- Two of these, one at each side wall, stop 25 steel frames as they slide into a rack and centre them within 0.5 mm.
- Datum: centre of a seated frame seen from above, x sideways, y rearwards; z from the table.
- Frames: round edge 296 in diameter, 1.2 thick, undersides from z 12 to 164.4.
- Wall: rib tips at x 132. An upright recess, 12 wide and centred on y 76.5, has its floor at x 139. It is open below and has straight sides up to z 176.
- Two M3 countersunk screws come through the wall at z 13 and 160 and reach 9 mm past the recess floor.
- Load: about 25 N per stop with the rack tilted back 30°.
- Washed often; no grease.
- 6,000 a year.

One straight bar can serve all 25 frames, so I saw it from 10 mm square 6061-T6 stock and mill its four long edges to a 1.5 mm radius. Left sharp, they would hold the frames 1.05 mm ahead of centre.

Against the recess floor, the bar spans x 129 to 139 and stands 3 mm proud of the ribs. Its front inner edge meets the frame. With a 1.5 mm radius there, the edge lies 148.03 mm from the centre, against the frame's 148 mm. Touching both stops, a frame sits 0.06 mm behind centre.

The bar is 167 mm long. Set at z 3, it reaches z 170, above the top frame. The 12 mm recess leaves 1 mm on each side.

Both M3 holes go right through, so the tap runs out freely and the screws get 9 mm of thread. They lie 10 mm from each end, so the bar fits either wall and either way up.

The model, in CadQuery:

```python
"""Rear stop, upright as fitted.

The origin is on the bar's axis at its lower end: x 134 or -134, y 76.5, z 3 from the brief's datum.
"""

import cadquery as cq

STOP_W, STOP_L, STOP_R = 10, 167, 1.5
STOP_HOLES = (10, STOP_L - 10)
M3 = 3

stop = (
    cq.Workplane("XY")
    .box(STOP_W, STOP_W, STOP_L, centered=(True, True, False))
    .edges("|Z")
    .fillet(STOP_R)
    .faces(">X")
    .workplane(origin=(0, 0, 0))
    .pushPoints([(0, z) for z in STOP_HOLES])
    .hole(M3)
)

result = stop
```
